The coil heads of our motor run close to its aluminium housing. We want a barrier between them at both ends of the stator, so 10,000 a year.

Take the end face of the stator core as zero and measure outward along the axis. The heads, with their lacing, are 47.8 across and end at 10.8. Sleeved connecting wires lie on top of them, up to about 12.2. The housing bore is 49 at one end and 50 at the other, and the same part should serve both. The end shields' metal starts at 13.7. Three outer coils carry the copper nearest the housing, with spaces of 10 degrees between them.

The bus is 320 V and the copper may reach 140 °C. The part goes on before varnishing, and the stator then slides into the housing.

Only 0.6 a side is free in the smaller bore, which rules out a moulded ring with a useful wall. A rolled strip of 0.25 film fits: inner radius 23.9, on the lacing, and outer radius 24.15. That leaves 0.35 to the 49 bore, so one part serves both ends and is not scraped off on the way in.

It is 13 wide. It starts at the core's face, so no copper sees the housing past its edge, covers the connecting wires and stops 0.7 before the end shield.

The material is polyester film (PET) in a class F grade for 140 °C. A steel-rule die cuts a plain strip about 150 long, which is then rolled; varnish fixes it.

Two degrees stay open at the seam, so the ends do not overlap and use up the clearance. The seam is set in one of the spaces between outer coils.

The part in build123d (millimetres):

```python
"""End band."""

from build123d import *

FILM_T = 0.25
END_TURN, END_TURN_GAP, TIER_STEP = 10.5, 2.7, 5.5   # the heads are pressed to size, and end 3.2 short of hubs and spigots
INNER_TIER = (15.2, 20.6)
OUTER_TIER = (INNER_TIER[1] + FILM_T, 23.6)
TAB_ARC = 66
SEAM = 2                        # degrees left open in a rolled strip; the seam lies between two outer coils
BAND_OVERHANG = 2.5             # an end band lines the bore from the stack to this far past the head
LACE_T = 0.3
TAB_H = TIER_STEP - END_TURN_GAP
BAND = (OUTER_TIER[1] + LACE_T, END_TURN + BAND_OVERHANG)


def rolled_strip(radius, width, tabs=()):
    with BuildPart() as strip:
        for middle, arc, start, height in [(180, 360 - SEAM, 0, width), *[(a, TAB_ARC, -TAB_H, TAB_H) for a in tabs]]:
            with BuildSketch(Plane.XZ.rotated((0, 0, middle - arc / 2))):
                with Locations((radius, start)):
                    Rectangle(FILM_T, height, align=Align.MIN)
            revolve(axis=Axis.Z, revolution_arc=arc)
    return strip.part


result = rolled_strip(*BAND)
```
